Over a carrier's load stands an arch of two hoops, and this part joins their tops and carries the cameras and radio. Datum is the middle between the hoops, x forward and y left. The hoops' top beams are 25 mm square tubes with centre lines at x ±175, straight for 533 mm. M5 screws hold two dome cameras below at x ±110, y 0 (±25 along x), a thermal camera below at 102, 230 (±12), and on top a radio at -20, -197 (±98), a drive camera at 130, -165 (±10) and an aerial at -95, 190 (±15). These weigh about 2.5 kg. Two 20 mm square posts at x ±140, y -110 bring down half of a 10 kg instrument's weight. It works outdoors and shakes; 60 a year.

The equipment is light and spread out, and the hoops need a tie that keeps them square. One flat sheet welded across both beams does this: S235, 2 mm thick, which is enough to weld the two shelf posts to.

- **Size:** 362 x 524 mm. It laps each beam by 18.5 mm and leaves 6.5 mm of the tube's top free for the weld. Its length stays within the beams' straight part.
- **Holes:** twelve of 5.5 mm. The devices have their own threads, so screws pass through from the other face and the sheet needs no nuts.
- **Posts:** they land 12.5 mm from the beams, so the instrument's weight hardly bends the sheet.

Laser cutting makes outline and holes in one go. The corners are rounded by 5 mm, and the edges are deburred, because hands reach up here to fit cameras.

The model, in build123d:

```python
"""Roof plate."""

from build123d import *

SIDES = (-1, 1)
CLEAR = {3: 3.4, 5: 5.5, 6: 6.6, 8: 9, 10: 11, 12: 13}
ARCH_X = -550
ARCH_HALF = 175
ROOF_T, ROOF_Y = 2, 262
DOMES, PENDANT, DRIVE_CAMERA, RADIO_AT = [(-440, 0), (-660, 0)], (-448, 230), (-410, -165), (-570, -197)
GNSS_AT = (-645, 190)
GNSS_HOLES = (-15, 15)
DOME_HOLES, PENDANT_HOLES, CAMERA_HOLES = (-25, 25), (-12, 12), (-10, 10)
RELAY_AT = (-460, 85)
BLOCK_Y = 177
UNITS = {  # size, places from the carrier's origin, the hole in one of the two ears; only the radio stands on this plate
    "Main fuse": ((90, 40, 40), [(-475, -30)], (53, 0)),
    "Contactor": ((66, 66, 58), [(-300, -40)], (0, 41)),
    "Fuse block": ((120, 70, 66), [(-330, s * BLOCK_Y) for s in SIDES], (78, 0)),
    "Converter": ((90, 130, 45), [(-180, 0)], (0, 73)),
    "Brake relay": ((90, 70, 40), [RELAY_AT], (0, 43)),
    "Computer": ((130, 100, 50), [(440, -75)], (73, 0)),
    "Switch": ((70, 110, 30), [(470, 75)], (43, 0)),
    "Radio": ((180, 130, 38), [RADIO_AT], (98, 0)),
}


def ears(name):
    x, y = UNITS[name][2]
    return [(s * x, s * y) for s in SIDES]


def ear_spots(*names):
    return [(x + u, y + v) for name in names for x, y in UNITS[name][1] for u, v in ears(name)]


HUNG_SCREWS = [(x + h, y) for x, y in DOMES for h in DOME_HOLES] + [(PENDANT[0] + h, PENDANT[1]) for h in PENDANT_HOLES]
CAMERA_SCREWS = [(DRIVE_CAMERA[0] - 10 + h, DRIVE_CAMERA[1]) for h in CAMERA_HOLES]
GNSS_SCREWS = [(GNSS_AT[0] + h, GNSS_AT[1]) for h in GNSS_HOLES]

with BuildPart() as part:
    with BuildSketch():
        RectangleRounded(2 * ARCH_HALF + 12, 2 * ROOF_Y, 5)
    extrude(amount=ROOF_T)
    with Locations(*[(x - ARCH_X, y) for x, y in HUNG_SCREWS + CAMERA_SCREWS + GNSS_SCREWS + ear_spots("Radio")]):
        Hole(CLEAR[5] / 2)

result = part.part
```
